For each digit of a prosthetic hand, a screw turns a small gearmotor's rotation into the pull that closes it. Heights run from the gearmotor's front face. Its 2 mm shaft is 3.5 mm long, with a flat 0.75 mm from the axis, and has some run-out. A fixed cup with a floor at 0.5 mm and a 7.5 mm bore centres the screw's foot. Above it a thrust bearing, 4 mm bore, fills the height from 1.8 to 5.8 mm and takes the pull, which acts away from the motor. A nut 8 mm long, threaded to suit the screw, works with its middle between 10.1 and 21.1 mm and overruns to 23.1 mm. At 715 rpm the working stroke may take 1.5 s at most. The pull reaches 200 N driven and 430 N standing, and the digit must hold with the motor off. The drive is greased. We need 750 a year.

Speed sets the least lead: 11 mm in 1.5 s at 11.9 turns a second is 0.62 mm. Holding sets the most. A standard M4 x 0.7 thread meets both, with a lead angle of 3.6° that locks by friction even when greased.

At the thread's root, 3.14 mm, the standing load gives 430 / 7.7 = 56 MPa. I still take quenched and tempered 42CrMo4, nickel-plated, for wear. It is turned and threaded from bar, and its flatted socket is drilled, then spark-eroded to shape.

A 7.4 mm collar, 1.15 mm thick, presses on the bearing from below and runs in the cup with 0.15 mm of end play over its floor. The thread stops above the bearing, where the screw is a plain 3.98 mm.

The flatted socket is 3.1 mm deep and 0.12 mm larger than the shaft, so run-out does not bend the screw and no pull reaches the motor. It ends inside the plain length, with 0.9 mm of wall round it. The tip is chamfered for the nut.

The part in OpenSCAD (millimetres):

```openscad
// Lead screw, drawn along z away from the gearmotor, whose front face is at z = -31.6.

$fn = 96;
eps = 0.01;

LEAD_IN = 0.3;
BOND_GAP = 0.02;  // for retaining compound
SCREW_D = 4;
SCREW_TIP = -7.7;
SCREW_COLLAR_D = 7.4;
BEARING_TOP = -25.8;
MOTOR_FACE = -31.6;
BEARING_W = 4;
RETAINER_FLOOR = 0.5;
SCREW_PLAY = 0.15;
SOCKET_FLOAT = 0.12;  // on the diameter, round the motor's shaft in the screw, for the shaft's run-out
SHAFT_D = 2;
SHAFT_L = 3.5;
SHAFT_FLAT = 0.75;

SCREW_SHOULDER = BEARING_TOP - BEARING_W;
SCREW_END = MOTOR_FACE + RETAINER_FLOOR + SCREW_PLAY;
SCREW_SOCKET = SHAFT_L - 0.4;
SCREW_R = (SCREW_D - BOND_GAP) / 2;
SCREW_RIM = [
    [SCREW_R - 0.55, SCREW_TIP],
    [SCREW_R, SCREW_TIP - 0.55],
    [SCREW_R, SCREW_SHOULDER],
    [SCREW_COLLAR_D / 2, SCREW_SHOULDER],
    [SCREW_COLLAR_D / 2, SCREW_END]
];

// A countersunk hole with a drill point, going up from z = 0.
module drill(d, depth, sink) {
    r = d / 2;
    rotate_extrude()
        polygon([
            [0, -eps],
            [sink / 2 + eps, -eps],
            [r, sink / 2 - r],
            [r, depth],
            [0, depth + 0.6 * r]
        ]);
}

// The section of a shaft with a flat toward x.
module flatted(d, flat) {
    difference() {
        circle(d = d);
        translate([flat, -d])
            square([d, 2 * d]);
    }
}

module screw() {
    difference() {
        rotate_extrude()
            polygon(concat([[0, SCREW_TIP]], SCREW_RIM, [[0, SCREW_END]]));

        translate([0, 0, SCREW_END])
            drill(2 * SHAFT_FLAT, SCREW_SOCKET + 1, SHAFT_D + 2 * LEAD_IN);

        translate([0, 0, SCREW_END - eps])
            linear_extrude(SCREW_SOCKET + eps)
                flatted(SHAFT_D + SOCKET_FLOAT, SHAFT_FLAT + SOCKET_FLOAT / 4);
    }
}

screw();
```
